Two pins carry the tilting half of a glass lifter in its hanging frame. Datum for one pin: the inner face of the frame's boss.

- Boss: bore 30 mm, 54 mm long, running outward from the datum. The pin must slide in from outside.
- Bronze bush: starts 0.5 mm inward of the datum and ends at 36 mm; bore 30 mm before it is pressed in, which takes about 0.05 off.
- A keeper plate on the boss's outer face stops the pin from turning or wandering. It has two 5.5 mm holes, 20 mm apart across its centre, and a grease nipple in the middle.
- Grease must reach the bush 20 mm inward of the datum.
- Peak load 18 kN, acting 18 mm inward.
- 120 a year, for outdoor use.

The pin sticks out of its boss like a short bracket. At the boss's face the peak load bends it with 18 x 18 = 324 N m. A 29.9 mm pin with an 8 mm bore has a section modulus of about 2,610 mm³, so the stress is 124 N/mm². Tempered 42CrMo4 bar bears that easily and gives the bronze a hard partner. The pin is turned, then drilled and tapped in a jig.

It is 90 mm long: flush with the boss outside, and with the bush's end inside. Its diameter leaves 0.05 mm of play in the pressed bush. Chamfers of 1 mm guide it in.

Grease enters from the keeper's nipple through the 8 mm bore, which ends blind, and leaves sideways through a 4 mm hole at the bush's middle. Two M5 threads beside the bore take the keeper's screws, with 3.5 mm of metal between thread and bore.

The model, in CadQuery:

```python
"""Pivot pin. z runs outward from its inner end; the datum, the inner face of the frame's boss, lies at z = 36."""

import cadquery as cq

THREAD = {"M5": (5, 0.8, 4.2)}
PIVOT_D = 30
PIVOT_PLAY = 0.1
PIVOT_BUSH_L = 32
PIN_L = 90
KEEPER_PIN_R = 10


def drilled(d, depth):
    """A drilled hole with its drill point, running down from the origin."""
    r = d / 2
    profile = [(0, 0), (r, 0), (r, -depth), (0, -depth - 0.6 * r)]
    return cq.Workplane("XZ").polyline(profile).close().revolve(360, (0, 0, 0), (0, 1, 0))


def tapped(thread, depth):
    major, pitch, core = THREAD[thread]
    return drilled(core, depth + 3 * pitch).union(cq.Workplane("XY").circle(major / 2).extrude(-depth))


KEEPER_ON_PIN = [(0, KEEPER_PIN_R), (0, -KEEPER_PIN_R)]
GREASE_Z = PIVOT_BUSH_L / 2  # the grease comes out in the middle of the bush

pin = cq.Workplane("XY").circle((PIVOT_D - PIVOT_PLAY) / 2).extrude(PIN_L)
pin = pin.faces("<Z or >Z").edges().chamfer(1)

for x, y in KEEPER_ON_PIN:
    pin = pin.cut(tapped("M5", 11).translate((x, y, PIN_L)))

pin = pin.cut(drilled(8, PIN_L - GREASE_Z + 3).translate((0, 0, PIN_L)))
pin = pin.cut(drilled(4, PIVOT_D / 2).rotate((0, 0, 0), (0, 1, 0), 90).translate((PIVOT_D / 2, 0, GREASE_Z)))

result = pin
```
